A small flight camera hangs between two metal cheeks, and this part holds its left side. It should damp vibration and let the pilot set the tilt by hand.

- The cheek is 5 mm thick, with its inner face 11.2 mm from the centreline.
- Its window has corners at (72.5, 7.5), (95.5, 7.5), (85.5, 21.3) and (67.2, 21.3) mm, x forward and height, with radii of 3, 2.5, 3 and 2.5 mm.
- The narrowest wall round the window is 2.4 mm.
- Cameras are 19 or 20 mm wide. Two M2 side screws, 6.5 mm apart, straddle the axis at (81.5, 14.6).
- Tilt runs from level to at least 35 degrees up.
- It is pushed in by thumb from inside and must stay put without glue.
- 300 a year.

Soft TPU damps the camera and grips by friction, and 5 mm sheet can be routed without a mould.

A 1.2 mm rim lies on the cheek's inner face and puts the camera's seat 10 mm from the centreline, right for a 20 mm camera. The rim laps the window by 1.3 mm, inside the 2.4 mm wall. The remaining 3.8 mm is a plug that fills the window's outline. For a 19 mm camera, the screws draw it 0.5 mm inward.

The plug is only 0.01 mm over the window all round. The grip comes from eight small ribs, two on each side, that stand 0.15 mm into the wall. A 0.5 mm chamfer leads the plug in.

Two curved slots of 3.25 mm radius, 2 mm wide, let the M2 screws travel through 40 degrees. They are snug, so the screw heads keep a full ledge.

CAD program (CadQuery, mm):

```python
"""Left camera insert. X is forward and Y is height. Z = 0 is the cheek's inner face, 11.2 from the centreline:
the rim stands toward the centreline, at +Z, and the plug into the window, at -Z."""

import math

import cadquery as cq

M2_SLOT = 2  # snug in soft sheet, which leaves the head a full ledge
INSERT_T, INSERT_RIM_T, INSERT_RIM = 5, 1.2, 1.3
INSERT_PLUG = INSERT_T - INSERT_RIM_T
CHEEK_T, CHEEK_CHAMFER = 5, 0.5
CHEEK_WINDOW = [(72.5, 7.5, 3), (95.5, 7.5, 2.5), (85.5, 21.3, 3), (67.2, 21.3, 2.5)]
INSERT_GRIP, GRIP_RIB = 0.01, 0.15  # how far the soft plug and its ribs stand into the window's wall: a thumb seats it
GRIP_RIB_AT, GRIP_RIB_R, GRIP_RIB_BLEND = (0.37, 0.63), 1, 2  # along each side of the window
CAMERA_AXIS, CAMERA_PITCH, CAMERA_TILT = (81.5, 14.6), 6.5, 40  # two arcs for M2 side screws tilt the camera up from level


def outline(corners):
    """A closed wire through corners (x, y, radius), ready to offset or extrude."""
    points = [corner[:2] for corner in corners]
    shape = cq.Sketch().polygon(points + points[:1])
    for x, y, radius in corners:
        shape = shape.vertices(cq.selectors.NearestToPointSelector((x, y, 0))).fillet(radius).reset()
    return cq.Workplane("XY").add(shape.wires().val()).toPending()


def grip_ribs():
    """The centres of the ribs round an insert's plug."""
    corners = [cq.Vector(*corner[:2]) for corner in CHEEK_WINDOW]
    return [a + (b - a) * share + cq.Vector(0, 0, 1).cross((b - a).normalized()) * (GRIP_RIB_R - GRIP_RIB)
            for a, b in zip(corners, corners[1:] + corners[:1]) for share in GRIP_RIB_AT]


def camera_arcs():
    """The slots in which the camera's two side screws travel as it tilts."""
    def at(radius, angle):
        turn = math.radians(angle)
        return CAMERA_AXIS[0] + radius * math.cos(turn), CAMERA_AXIS[1] + radius * math.sin(turn)

    inner, outer = (CAMERA_PITCH - M2_SLOT) / 2, (CAMERA_PITCH + M2_SLOT) / 2
    slots = cq.Workplane("XY")
    for level in (90, 270):
        middle, end = level + CAMERA_TILT / 2, level + CAMERA_TILT
        slots = (
            slots.moveTo(*at(outer, level))
            .threePointArc(at(outer, middle), at(outer, end))
            .tangentArcPoint(at(inner, end), relative=False)
            .threePointArc(at(inner, middle), at(inner, level))
            .tangentArcPoint(at(outer, level), relative=False)
            .close()
        )
    return slots.extrude(CHEEK_T, both=True)


ribs = grip_ribs()


def is_rib_root(edge):
    """Whether an upright edge of the plug lies where a rib meets the wall."""
    centre = edge.Center()
    return any(abs(math.hypot(centre.x - rib.x, centre.y - rib.y) - GRIP_RIB_R) < 0.01 for rib in ribs)


rim = outline(CHEEK_WINDOW).offset2D(INSERT_RIM).extrude(INSERT_RIM_T)

plug = (
    outline(CHEEK_WINDOW)
    .offset2D(INSERT_GRIP)
    .extrude(-INSERT_PLUG)
    .union(cq.Workplane("XY").pushPoints(ribs).circle(GRIP_RIB_R).extrude(-INSERT_PLUG))
)
plug = plug.edges("|Z").filter(is_rib_root).fillet(GRIP_RIB_BLEND)
plug = plug.faces("<Z").edges().chamfer(CHEEK_CHAMFER)

result = rim.union(plug).cut(camera_arcs())
```
